A line's pull, 70 kN at the rated limit, enters each insulator disc through this part. Its upper end is set in mortar of about 90 MPa in a blind glass bore, 31 mm across, with a screw form on its wall. Taking the disc's back as zero, the bore closes at +43 mm and the mortar stops at -10 mm. A soft pad, 18 mm across and 2 mm thick, lies against the closed end and may be squeezed by 0.8 mm. The lower end is a ball to IEC 60120 size 16, with the crown of its bearing face at -62 mm: 31.8 to 33.3 mm across, 12.1 to 13.4 mm high, faces of 23 and 50 mm radius, shank 15.8 to 17 mm. It hangs in the weather for forty years. Make 1,000,000 a year.

The shank sets the steel. At 16.5 mm it has 214 mm² and carries 327 MPa, so I take C45, quenched and tempered to yield at 430 MPa or more. Turning would waste two thirds of the bar; forging it flat, parted along the axis, does not.

The ball is 13 mm high and 32.6 mm across after its 3 mm blends. That and the shank stay far enough inside the limits for a zinc coat.

In the bore the shank widens over 18 mm into a cone, about 18 degrees a side, that wedges the mortar outward. Its end is 25 mm across and leaves 2.9 mm to the plain bore, since it has to pass the screw form. A 10 mm blend leads into the cone. The end is domed to 50 mm radius, which gives the dies draft and presses the pad hardest at its centre.

The model, in build123d:

```python
"""Pin."""

from build123d import *

BORE_TOP = 43
BALL_Z, BALL_H, SHANK_D = -75, 13, 16.5
SEAT_R, CROWN_R, BALL_BLEND = 23, 50, 3
CONE_R, CONE_H, CONE_BLEND = 14, 18, 10  # dome and blend leave a head 25 across, 1.5 times the shank
PAD_T = 2
PAD_SQUEEZE = 0.8


def section(corners):
    """A closed half section through blended corners."""
    with BuildSketch() as sketch:
        with BuildLine():
            FilletPolyline([c[:2] for c in corners], radius=[c[2] for c in corners], close=True)
        make_face()
    return sketch.sketch


def pin_section():
    """Half of the pin: the ball between its two spheres, the shank, and the buried cone with its domed end."""
    top, shank, seat = BORE_TOP - PAD_T + PAD_SQUEEZE, SHANK_D / 2, BALL_Z + BALL_H - SEAT_R
    with BuildSketch() as sketch:
        with Locations((0, seat)):
            Circle(SEAT_R)
        split(bisect_by=Plane.YZ)
        add(section([(0, seat, 0), (shank, seat, 0), (shank, top - CONE_H, CONE_BLEND), (CONE_R, top, 0), (0, top, 0)]))
        with Locations((0, (top + BALL_Z) / 2)):
            SlotOverall(top - BALL_Z, 2 * CROWN_R, rotation=90, mode=Mode.INTERSECT)
        corners = sketch.vertices().filter_by(lambda v: v.X > 1).sort_by(Axis.Y)
        fillet(corners[:2] + corners[-1:], BALL_BLEND)
    return sketch.sketch


with BuildPart() as pin:
    with BuildSketch(Plane.XZ):
        add(pin_section())
    revolve(axis=Axis.Z)

result = pin.part
```
